Design the shaft of a 3 kW servo motor, 3000 rpm with 4000 at most. Stations are in mm rearward from the mounting face.

- Pulley end: 1:10 taper, 22 mm at -18, running to -54; key 6 x 6 x 28 centred at -36; M14 x 1.5 to the tip at -72, nut drawn to 40 N m.
- Seal lip on 30 mm, between -5 and 2.
- Bearings, both pressed on: 35 mm bore at 10 to 27, fitted from the front and locked both ways; 25 mm bore at 210 to 225.
- Magnets, inside radius 22.5, at 66.5 to 177.5, with a ring of 42 mm H7 bore, 5 mm wide, shrunk on at each end.
- Encoder: 10 mm bore, against a shoulder at 246, drawn up by an M4 centre screw.
- Belt pull 950 N at -45.5; torque 29 N m.
- 400 a year.

The magnets need a steel core under them, and I make it one with the shaft. That saves a pressed joint and lets every seat be ground on the same centres. C45 bar is turned, the keyway milled and the seal's journal hardened against the lip.

Diameters step up from the pulley: 22, 30, 35, then a 41.5 mm collar that stops the front bearing. A circlip groove locks it on the other side. Behind the core the shaft drops to a 31 mm waist, which is the rear bearing's shoulder.

Where the 22 mm part ends, the belt bends it with 950 × 33.5 = 32 N m, or 30 MPa. The smallest section at the pulley end is the 11.6 mm thread relief: the nut's 14 kN pulls it with 132 MPa, well within C45.

The ring seats are 42.08 mm, for a shrink fit in an H7 bore. A 13 mm neck forms the encoder's shoulder, and the 10 mm tail is tapped M4.

The model, in build123d:

```python
"""Shaft."""

import math
from functools import cache
from build123d import *

PITCH = {3: 0.5, 4: 0.7, 5: 0.8, 8: 1.25, 10: 1.5, 12: 1.75}
TAP_DRILL = {3: 2.5, 4: 3.3, 5: 4.2, 8: 6.8, 12: 10.2}
DRILL_POINT = 140
LEAD = 0.5  # lead-in chamfer
BALANCE_FIT = 0.08
FRONT_BEARING = (35, 72, 17, 47, 11.1)  # 6207: bore, outside, width, inner ring, ball
REAR_BEARING = (25, 52, 15, 33.6, 7.9)  # 6205
FRONT_AT, REAR_AT = 10, 210
FRONT_END, REAR_END = FRONT_AT + FRONT_BEARING[2], REAR_AT + REAR_BEARING[2]
SEAL = (30, 47, 7)
STACK_AT = 68
SHEET = 0.5
SHEETS = 216
STACK_L = SHEET * SHEETS
CORE_D = 45
MAGNET_ROWS = 3
MAGNET_L = 36
SPACER_T = 1.5
ROW_PITCH = MAGNET_L + SPACER_T
CORE_L = MAGNET_ROWS * ROW_PITCH - SPACER_T
CORE_FROM = STACK_AT + (STACK_L - CORE_L) / 2
CORE_TO = CORE_FROM + CORE_L
BALANCE_BORE = 42
BALANCE_SEAT_L = 6
TIP_AT = -72
NUT_THREAD = 14
THREAD_RELIEF_D = 11.6
THREAD_RELIEF_L = 3
TAPER_FROM, TAPER_TO, TAPER_D, TAPER = -54, -18, 22, 0.1
JOURNAL_AT, SEAT_AT, COLLAR_D, WAIST_D = -11, 5, 41.5, 31
CLIP_GROOVE_W = 1.6
BEARING_CLIP = (33, 5.6, 3.9)
NECK_D, TAIL_D, TAIL_AT, TAIL_END, TAIL_DEEP = 13, 10, 246, 257, 11  # the encoder's seat and its M4 thread
KEY_W = 6
KEY_L = 28
KEY_AT = -36
KEY_FLOOR = 6.6
CENTRE_D = 5


def tan(degrees):
    return math.tan(math.radians(degrees))


def outline(corners, plane=Plane.XY):
    """A sketch through corners (u, v) or (u, v, radius)."""
    with BuildSketch(plane) as sketch:
        with BuildLine():
            Polyline(*[c[:2] for c in corners], close=True)
        make_face()
        for u, v, radius in (c for c in corners if len(c) > 2):
            fillet(sketch.vertices().sort_by_distance((u, v, 0))[0], radius)
    return sketch.sketch


def half_section(corners):
    """The section of a round piece, from corners (diameter, z) or (diameter, z, radius)."""
    return outline([(c[0] / 2, *c[1:]) for c in corners], Plane.XZ)


def drill_depth(d, deep):
    return deep + 3 * PITCH[d]


@cache
def tapped(d, deep):
    """What a blind tapped hole takes away, from z = 0 down."""
    core, end = TAP_DRILL[d], drill_depth(d, deep)
    with BuildPart() as hole:
        revolve(half_section([(0, 0), (d, 0), (d, -deep), (core, -deep), (core, -end), (0, -end - core / 2 / tan(DRILL_POINT / 2))]), Axis.Z)
    return hole.part


def groove_of(bottom, outside, span):
    return half_section([(bottom, span[0]), (outside + 1, span[0]), (outside + 1, span[1]), (bottom, span[1])])


def taper_d(z):
    return TAPER_D - (TAPER_TO - z) * TAPER


FRONT_SEAT_D, REAR_SEAT_D, RING_SEAT_D, TAIL_SEAT_D = FRONT_BEARING[0] + 0.01, REAR_BEARING[0] + 0.01, BALANCE_BORE + BALANCE_FIT, TAIL_D - 0.02
RING_SEATS = (CORE_FROM - BALANCE_SEAT_L, CORE_TO + BALANCE_SEAT_L)
SHAFT_FRONT = [(NUT_THREAD - 2.4, TIP_AT), (NUT_THREAD, TIP_AT + 1.2), (NUT_THREAD, TAPER_FROM), (taper_d(TAPER_FROM) - 2 * LEAD, TAPER_FROM), (taper_d(TAPER_FROM + LEAD), TAPER_FROM + LEAD),
               (TAPER_D, TAPER_TO), (TAPER_D, JOURNAL_AT - 1), (TAPER_D + 2, JOURNAL_AT), (SEAL[0] - 2.8, JOURNAL_AT), (SEAL[0], JOURNAL_AT + 3.5), (SEAL[0], SEAT_AT),
               (FRONT_SEAT_D - 2 * LEAD, SEAT_AT), (FRONT_SEAT_D, SEAT_AT + LEAD), (FRONT_SEAT_D, FRONT_END), (COLLAR_D - 2 * LEAD, FRONT_END), (COLLAR_D, FRONT_END + LEAD),
               (COLLAR_D, RING_SEATS[0] - 1), (RING_SEAT_D, RING_SEATS[0]), (RING_SEAT_D, CORE_FROM), (CORE_D, CORE_FROM)]
SHAFT_REAR = [(TAIL_SEAT_D - 2 * LEAD, TAIL_END), (TAIL_SEAT_D, TAIL_END - LEAD), (TAIL_SEAT_D, TAIL_AT), (NECK_D, TAIL_AT), (NECK_D, REAR_END + 1),
              (REAR_SEAT_D - 2 * LEAD, REAR_END + 1), (REAR_SEAT_D, REAR_END + 1 - LEAD), (REAR_SEAT_D, REAR_AT), (WAIST_D, REAR_AT), (WAIST_D, RING_SEATS[1] + 4),
              (RING_SEAT_D - 2 * LEAD, RING_SEATS[1] + 1), (RING_SEAT_D, RING_SEATS[1]), (RING_SEAT_D, CORE_TO), (CORE_D, CORE_TO)]
THREAD_RELIEF = (TAPER_FROM - THREAD_RELIEF_L, TAPER_FROM)
BEARING_CLIP_GROOVE = (FRONT_AT - CLIP_GROOVE_W, FRONT_AT)

centre = CENTRE_D / 2 / tan(30)
with BuildPart() as shaft:
    revolve(half_section([(0, TIP_AT + centre), (CENTRE_D, TIP_AT), *SHAFT_FRONT, *SHAFT_REAR[::-1], (CENTRE_D, TAIL_END), (0, TAIL_END - centre)]), Axis.Z)
    revolve(groove_of(THREAD_RELIEF_D, NUT_THREAD, THREAD_RELIEF), Axis.Z, mode=Mode.SUBTRACT)
    revolve(groove_of(BEARING_CLIP[0], FRONT_SEAT_D, BEARING_CLIP_GROOVE), Axis.Z, mode=Mode.SUBTRACT)
    with BuildSketch(Plane.YZ.offset(KEY_FLOOR)):
        with Locations((0, KEY_AT)):
            SlotOverall(KEY_L, KEY_W, rotation=90)
    extrude(amount=KEY_W, mode=Mode.SUBTRACT)
    with Locations((0, 0, TAIL_END)):
        add(tapped(4, TAIL_DEEP), mode=Mode.SUBTRACT)

result = shaft.part
```
